A telescope objective of 50 mm lenses, 76 g in all, sits in a brass cell and has to be held from behind. Datum: the rear rim of the last lens, positive to the rear.

The cell has an internal thread of 51 mm diameter and 0.75 mm pitch, from -0.5 mm to its end at 4.5 mm. The lens has a flat rim outside 45.6 mm; everything inside that is optical surface and must stay clear.

Tightening should be gentle and even, from the rear, with a tool that can also undo it. Light that grazes the part must not reach the eyepiece as glare. Jolts reach three times the weight. The yearly number is 2,000.

The holding force is tiny: 0.076 kg x 9.81 x 3 = 2.2 N. Roundness and a flat face matter more than strength, so this is a ring turned from 6061 tube.

It carries the 51 x 0.75 thread over its full 4 mm and ends 0.5 mm inside the cell. Its 46 mm bore stays outside the optical surface and leaves about 1.7 mm of contact on the lens's flat rim, all the way round.

A slot 1.5 mm wide and 1 mm deep across the rear face gives two notches for a ring spanner, which turns it without tilting. Black anodising darkens the bore but keeps the sheen of the turned surface, which still reflects light that grazes it. So the bore must be blasted matt before it is anodised, with the thread and the front face masked.

The part in CadQuery (millimetres):

```python
"""Lens ring. z runs to the rear; the brief's datum, the rear rim of the last lens, lies at z = -56.5."""

import cadquery as cq

SLOT = (1.5, 1)
OBJECTIVE_D = 50
LENS_X = (-72.2, -68.5, -64.3, -56.5)  # rims of singlet, spacer and doublet
RING_D = 55
EDGE = 0.3

ring = (
    cq.Workplane("XY", origin=(0, 0, LENS_X[3]))
    .circle((OBJECTIVE_D + 1) / 2)
    .circle(46 / 2)
    .extrude(4)
    .edges("%CIRCLE")
    .chamfer(EDGE)
)

# Across the end face of a turned piece.
width, depth = SLOT
ring = (
    ring.faces(">Z")
    .workplane(origin=(0, 0, 0))
    .rect(2 * RING_D, width)
    .cutBlind(-depth)
)

result = ring
```
